- Sits ahead of the fibre coil in a drone's canister. It carries the optical converter and stores the coil's 0.4 m pigtail.
- Datum: centre of its underside, z away from the coil.
- Barrel bore: 116 mm.
- Below: a soft foam ring, 114 mm outside and 106 mm inside, through which this piece presses the coil with 14 N.
- Above: the end cap's round edge, 111 to 115 mm across, at z = 18, with a notch 8.4 mm wide and 3.4 mm deep at −y. The cap is hollow for 12 mm more.
- Pigtail: 0.9 mm thick, comes up on the axis with its connector, 9 mm across, already on; nowhere bent under 10 mm radius.
- Converter: 50 × 30 × 12 mm, two ears 58 mm apart with 3.2 mm holes. Connector and boot stand 20 mm out of one long edge.
- Plugging happens with the barrel still open at this end.
- 2,000 a year.

Everything is plugged from above, so the cassette is an open cup, 115.4 mm across and 18 mm high, with a 2 mm floor and wall. A 16 mm hole in the floor passes the pigtail with its connector already on.

The pigtail's slack lies along the wall at a radius near 54 mm, far above the 10 mm limit. Six clips, 7 mm wide, reach 4.5 mm over it and keep it down.

The converter stands on two posts, 25 mm off centre. That leaves the other half of the cup for its boot and the fibre's curve. It is held by thread-forming screws in 2.3 mm holes. Its top rises 2 mm above the rim, into the hollow cap.

A tongue on the rim enters the cap's notch and stops the cup from turning and winding up the fibre.

Moulded in ASA. A window in the floor under each clip lets the mould form it without slides.

CAD program (CadQuery, mm):

```python
"""Fibre cassette. An open cup ahead of the coil, for the converter and the pigtail's slack, which are plugged and laid before the end cap goes on; origin under its floor"""

import math
import cadquery as cq

TAPPING_PILOT = 2.3
DRAFT, FIT_DRAFT, SHUT_DRAFT = 1, 0.6, 4  # degrees: on walls, in seats, and where steel shuts on steel
ROOT_R = 1
GATE_ROOM = 0.7
BARREL_D = 120
BARREL_WALL = 2
SHELL = 2
SLIP = 0.3
LINER_WALL = 2
CONVERTER_EARS = 58
CONVERTER_Y = -25
POST_D = 6.2
POST_H = 8
CASSETTE_H, CASSETTE_HOLE, TONGUE_W, TONGUE_H = 18, 16, 8, 3  # the hole passes an FC plug
CLIPS, CLIP_W, CLIP_REACH, CLIP_Z, CLIP_T = 6, 7, 4.5, 8, 1.6  # keep the pigtail's slack against the cassette's wall
BARREL_BORE = BARREL_D - 2 * BARREL_WALL
LINER_R = BARREL_BORE / 2 - SLIP
LINER_BORE_R = LINER_R - LINER_WALL
CASSETTE_FLAT = BARREL_BORE / 2 - GATE_ROOM  # a flat for its gate


def lean(depth, angle=DRAFT):
    """How far a drafted face falls away over its depth."""
    return depth * math.tan(math.radians(angle))


def half_section(points):
    """The (r, z) outline of a round piece."""
    return cq.Workplane("XZ").polyline(points).close()


def clip_window():
    """The room under a clip on +x, open through the cassette's floor."""
    sections = []
    for depth in (0, CLIP_Z):
        flare, wall = lean(depth, SHUT_DRAFT), LINER_BORE_R - lean(CASSETTE_H - CLIP_Z) + lean(depth, FIT_DRAFT)
        length = wall - LINER_BORE_R + CLIP_REACH + flare
        section = cq.Sketch().push([(wall - length / 2, 0)]).rect(length, CLIP_W + 2 * flare)
        sections.append(section.moved(cq.Location(cq.Vector(0, 0, CLIP_Z - depth))))
    return cq.Workplane("XY").placeSketch(*sections).loft()


hole, inner, foot = CASSETTE_HOLE / 2, LINER_BORE_R, LINER_R - lean(CASSETTE_H, FIT_DRAFT)
corner = (inner - lean(CASSETTE_H - SHELL), SHELL)
outline = [(hole + 0.5, 0), (foot - 0.5, 0), (foot, 0.5), (LINER_R, CASSETTE_H), (inner, CASSETTE_H), corner, (hole + 1, SHELL), (hole, SHELL / 2)]
section = (
    cq.Sketch()
    .polygon(outline + outline[:1])
    .vertices(cq.selectors.NearestToPointSelector((*corner, 0)))
    .fillet(ROOT_R)
)
cassette = cq.Workplane("XZ").placeSketch(section).revolve(360, (0, 0, 0), (0, 1, 0))

flat = cq.Plane(origin=(0, CASSETTE_FLAT, CASSETTE_H), xDir=(1, 0, 0), normal=(0, 1, -lean(1, FIT_DRAFT)))
cassette = cassette.cut(cq.Workplane(flat).rect(2 * BARREL_D, 2 * BARREL_D).extrude(BARREL_D))

# the tongue, at -y, which the end cap's notch takes
tongue_top = TONGUE_W / 2 - TONGUE_H / math.tan(math.radians(70))
tongue = (
    half_section([(inner, CASSETTE_H), (LINER_R, CASSETTE_H), (LINER_R - lean(TONGUE_H), CASSETTE_H + TONGUE_H), (inner + lean(TONGUE_H), CASSETTE_H + TONGUE_H)])
    .revolve(360, (0, 0, 0), (0, 1, 0))
    .intersect(
        cq.Workplane("XZ")
        .polyline([(-TONGUE_W / 2, CASSETTE_H), (TONGUE_W / 2, CASSETTE_H), (tongue_top, CASSETTE_H + TONGUE_H), (-tongue_top, CASSETTE_H + TONGUE_H)])
        .close()
        .extrude(BARREL_D)
    )
)
cassette = cassette.union(tongue)

clip = (
    cq.Workplane("XY", origin=(0, 0, CLIP_Z))
    .center(inner - CLIP_REACH + (CLIP_REACH + 0.5) / 2, 0)
    .rect(CLIP_REACH + 0.5, CLIP_W)
    .extrude(CLIP_T, taper=SHUT_DRAFT)
)
window = clip_window()
for i in range(CLIPS):
    angle = i * 360 / CLIPS
    cassette = cassette.union(clip.rotate((0, 0, 0), (0, 0, 1), angle))
    cassette = cassette.cut(window.rotate((0, 0, 0), (0, 0, 1), angle))

root = POST_D / 2 + lean(POST_H - SHELL)
post = half_section([(0, SHELL), (root + 0.5, SHELL), (root, SHELL + 0.5), (POST_D / 2, POST_H), (0, POST_H)]).revolve(360, (0, 0, 0), (0, 1, 0))
ears = [(-CONVERTER_EARS / 2, CONVERTER_Y), (CONVERTER_EARS / 2, CONVERTER_Y)]
for x, y in ears:
    cassette = cassette.union(post.translate((x, y, 0)))
cassette = cassette.cut(cq.Workplane("XY").pushPoints(ears).circle(TAPPING_PILOT / 2).extrude(CASSETTE_H))

result = cassette
```
